A buoyant titanium beacon is held down on the seabed, for up to ten years, by this one part under its end face. It screws into an M10 thread 18 mm deep in that face. Going down from the face, it passes a lip seal for a 16 mm shaft and a guide of 16.4 mm bore that ends at 6.4 mm. Two titanium jaws then grip it from opposite sides: their hooks stand 4.6 mm from the axis, between 18.5 and 25.4 mm down. On release they turn about pins 17 mm from the axis and 54 mm down, and swing out to 9.0 mm, and the part must leave upward through guide and seal. It should help to push the jaws apart. The uplift is 42 N. 12 are needed a year.

The jaws set the lower end. An 8 mm neck, from 15 to 26 mm down, gives their hooks room. Below it a 15.6 mm head overlaps each hook by 3.2 mm and clears the opened jaws by 1.2 mm. The head's upper face slopes at 15°, so without friction half the uplift would press each jaw outward with 21 × tan 15° = 5.6 N. Titanium on titanium can rub with a coefficient of 0.5, a friction angle of 26.6°, and then holds the jaw back with 21 × tan 11.6° = 4.3 N. The upward pull opens it all the same, since it acts some 11 mm inside the jaw's pin and 28 mm above it: 21 × 11 = 231 N mm against 4.3 × 28 = 120 N mm. Stress in the neck is only 42/50 = 0.8 MPa; the hooks decide its size, not strength.

The shank is 16 mm for the seal. The head is slightly smaller and bevelled, so it finds its way back through guide and seal.

Titanium grade 2, as in the beacon, avoids a galvanic pair. The part is turned in two chuckings: head and neck, then a 15 mm M10 stud. A relief groove behind the thread lets the shoulder seat. A 4 mm cross hole takes a bar for tightening.

The part in FreeCAD (millimetres):

```python
"""Restraint link."""

from math import radians, tan
import FreeCAD as App
import Part
from FreeCAD import Vector


def tand(angle):
    return tan(radians(angle))


CHAMBER_ROOF = 15
LINK_D, LINK_NECK, LINK_HEAD_Z, LINK_RAKE, LINK_L, LINK_THREAD = 16, 8, -26, 15, 33, 15


def rod(a, b, d):
    """A round bar, or hole, from a to b."""
    a, b = Vector(*a), Vector(*b)
    return Part.makeCylinder(d / 2, (b - a).Length, a, b - a)


def turned(profile):
    """A profile of (r, z) revolved about z."""
    points = [Vector(r, 0, z) for r, z in profile]
    face = Part.Face(Part.makePolygon(points + points[:1]))
    return face.revolve(Vector(0, 0, 0), Vector(0, 0, 1), 360)


def groove(z, width, root, outside):
    """A groove of that width, centred on the height z and cut down to the diameter root."""
    base = Vector(0, 0, z - width / 2)
    return Part.makeCylinder(outside, width, base).cut(Part.makeCylinder(root / 2, width, base))


LINK_HEAD_R = LINK_D / 2 - 0.2
LINK_RIM = [(LINK_HEAD_R - 0.5, LINK_HEAD_Z - (LINK_HEAD_R - 0.5 - LINK_NECK / 2) * tand(LINK_RAKE)), (LINK_HEAD_R, LINK_HEAD_Z - 2)]  # bevelled: it leads into guide and seal
LINK_STUD = [(4, LINK_THREAD), (5, LINK_THREAD - 1), (5, 0), (LINK_D / 2, 0)]  # M10
LINK_SHANK = [(LINK_D / 2, 2 - CHAMBER_ROOF), (LINK_D / 2 - 1, -CHAMBER_ROOF)]
LINK_END = [*LINK_SHANK, (LINK_NECK / 2, -CHAMBER_ROOF), (LINK_NECK / 2, LINK_HEAD_Z), *LINK_RIM, (LINK_HEAD_R, 3 - LINK_L), (LINK_HEAD_R - 3, -LINK_L)]
LINK_RELIEF, LINK_TOMMY = (3, 7.8), (4, -9)

link = turned([(0, LINK_THREAD), *LINK_STUD, *LINK_END, (0, -LINK_L)])
link = link.cut(groove(LINK_RELIEF[0] / 2, *LINK_RELIEF, LINK_D))
link = link.cut(rod((0, -LINK_D, LINK_TOMMY[1]), (0, LINK_D, LINK_TOMMY[1]), LINK_TOMMY[0]))

result = link.removeSplitter()
Part.show(result)
```
